This plate closes the idle end of a screw-driven slide and carries the screw's floating bearing. It is also the stop for the carriage.

Measure from the base's underside, its centre plane and its end face. The base's end is 40 wide and 24 high, with tapped M4 holes at ±16.5, height 10.5, and 3 mm dowels standing out 3.5 at ±10, height 9.5. The screw's axis is at height 43. Its 8 mm journal reaches 8 beyond the base's end face and slides in a sealed 8 x 22 x 7 bearing, whose inner face must lie 0.5 behind that plane. The plate must shift 0.2 any way to line up with the screw.

A stalled carriage pushes it outward with 1,270 N at the height of the screw. Tooling sweeps over at height 59. The base alone may touch the machine plate. Indoors and dry; 1,500 a year.

The stall decides the section. At the screw line it bends the plate with 1,270 × 32.5 = 41 N m. Counting only the 21.7 mm of width outside counterbores and dowel holes, 9 mm of thickness gives about 140 MPa, against a yield of 240 for 6061-T6. Each M4 sees at least 2.7 kN.

I mill it from flat bar and cut bearing seat and dowel holes in one set-up. The seat is 21.98 mm, a press fit, and 7.5 mm deep, which sinks the bearing by 0.5 mm and leaves a 1.5 mm lip with a 14.5 mm opening. The dowel holes are 3.4 mm, so the pins place the plate roughly and leave 0.2 mm all round for setting; the 4.5 mm screw holes allow the same shift.

The top stops at 57 mm, 2 mm under the tooling. The lower edge stays 0.3 mm off the machine plate. Screw heads are sunk. The finish is black anodising.

The part in OpenSCAD (millimetres):

```openscad
/*
End plate. Origin: level with the base's underside, under the middle of the outer face.

x runs toward the base, whose end face lies at x = 9; z is up.
*/

$fn = 96;

AXIS_Z = 43;  // the screw's axis above the base's underside
PLATE_W = 42;
PLATE_LIFT = 0.3;  // the plate stays off the machine plate, so that the base alone is bolted down on it
EDGE = 0.3;  // edge break and lead-in
CORNER = 0.5;  // corners of the outline
DRILL_POINT = 118;
CLEARANCE = 4.5;
COUNTERBORE = 7.4;
HEAD_SINK = 4.2;  // depth of the counterbores
DOWEL_PITCH = 20;
DOWEL_Z = 9.5;
DOWEL_SET = 3.4;  // drilled in the end plate, which is set in line with the screw
DOWEL_HOLE = 5;  // depth of the dowel holes
PORT_PITCH = 33;  // screw ports
PORT_Z = 10.5;
END_H = 57;
END_T = 9;
END_SUNK = 0.5;  // the idle bearing lies this far behind the inner face
BEARING_W = 7;
LIP_OPENING = 14.5;
BEARING_SEAT = 21.98;  // N7: the outer ring is pressed to the lip

eps = 0.01;

module pair(pitch) {
    for (x = [-pitch / 2, pitch / 2])
        translate([x, 0, 0]) children();
}

// A face across the axis that looks toward the base.
module motor_side(x, z = 0) {
    translate([x, 0, z]) rotate([90, 0, 90]) children();
}

// A face across the axis that looks toward the idle end.
module idle_side(x, z = 0) {
    translate([x, 0, z]) rotate([90, 0, -90]) children();
}

function point_length(d) = d / 2 / tan(DRILL_POINT / 2);

// A hole down from z = 0, with a chamfered mouth.
module hole(d, depth, point = false) {
    r = d / 2;
    rotate_extrude()
        polygon([
            [0, -depth - (point ? point_length(d) : 0)],
            [r, -depth],
            [r, -EDGE],
            [r + EDGE, 0],
            [r + EDGE, eps],
            [0, eps]
        ]);
}

module counterbore_hole() {
    translate([0, 0, -END_T - eps])
        cylinder(d = CLEARANCE, h = END_T + 2 * eps);
    translate([0, 0, -HEAD_SINK])
        cylinder(d = COUNTERBORE, h = HEAD_SINK + eps);
}

module outline(inset = 0) {
    offset(r = CORNER - inset)
        translate([-PLATE_W / 2 + CORNER, CORNER])
            square([PLATE_W - 2 * CORNER, END_H - PLATE_LIFT - 2 * CORNER]);
}

module blank() {
    motor_side(0, PLATE_LIFT)
        hull() {
            linear_extrude(END_T) outline(EDGE);
            translate([0, 0, EDGE])
                linear_extrude(END_T - 2 * EDGE) outline();
        }
}

difference() {
    blank();
    motor_side(END_T, AXIS_Z)  // seat of the idle bearing, N7
        hole(BEARING_SEAT, BEARING_W + END_SUNK);
    motor_side(END_T, DOWEL_Z)
        pair(DOWEL_PITCH) hole(DOWEL_SET, DOWEL_HOLE, point = true);
    idle_side(0, AXIS_Z)
        hole(LIP_OPENING, END_T);
    idle_side(0, PORT_Z)
        pair(PORT_PITCH) counterbore_hole();
}
```
